A clear safety screen covers the live bars in a 400 V cabinet. Four posts hold it in front of the mounting plate, so 2,400 a year are needed. Design the post.

Measured from the plate's face, the back of the screen lies at 288 mm. At the plate the post meets an M6 thread: 2 mm of plate, then a nut 4 mm high, with 20 mm free behind the plate. The screen is 2 mm thick and held by an M6 × 12 screw with a 1.6 mm washer, which staff undo for service.

The screen weighs about 2 kg in all. The edge of the nearest live bar passes 15.3 mm from the post's axis, and at least 8 mm of air must remain.

Hexagon bar gives a post that a spanner can tighten anywhere along its length, with no flats to mill. The thread decides whether a flat or a corner faces the live bar: a tight post can't be turned on from corner to flat, a twelfth of a turn, without overstraining its short aluminium stud. So the corners set the size. At 12 mm across flats they leave 8.4 mm of air at any angle; at 13 mm a corner would leave only 7.8 mm and miss the 8 mm by 0.2 mm.

I choose aluminium 6061-T6. The load is only a quarter of a 2 kg screen, and a post weighs about 96 g where steel would weigh three times as much.

One end is turned to an M6 stud 8 mm long: 6 mm to pass plate and nut, and 2 mm to spare. An undercut behind the thread lets the hexagon's face sit flat on the plate, and that face keeps the post upright.

The other end is tapped M6, 12 mm deep. The screw reaches 8.4 mm into it, so it can't bottom before it clamps.

CAD program (OpenSCAD, mm):

```openscad
// Screen post.

$fn = 96;

POST_L = 288;
POST_AF = 12;  // its corners clear the live bar at any angle
POST_STUD = 8;
POST_THREAD = 12;
POST_DRILL = 17;
PITCH = 1;  // M6
RELIEF_W = 2;  // undercut behind a turned thread
THREAD_LEAD = 0.8;  // chamfer at its start
eps = 0.01;

// A stud under a shoulder at z, with its chamfer and undercut.
module threaded_end(d, z, length) {
    relief_r = d / 2 - 0.75 * PITCH;
    translate([0, 0, z])
        rotate_extrude()
            polygon([
                [0, -length],
                [d / 2 - THREAD_LEAD, -length],
                [d / 2, -length + THREAD_LEAD],
                [d / 2, -RELIEF_W],
                [relief_r, -RELIEF_W],
                [relief_r, eps],
                [0, eps]
            ]);
}

// A blind hole of radius r, going down from z.
module hole(r, z, depth) {
    translate([0, 0, z - depth])
        cylinder(r = r, h = depth + eps);
}

difference() {
    union() {
        cylinder(r = POST_AF / 2 / cos(30), h = POST_L, $fn = 6);
        threaded_end(6, 0, POST_STUD);
    }
    hole(3, POST_L, POST_THREAD);
    hole(2.5, POST_L, POST_DRILL);
}
```
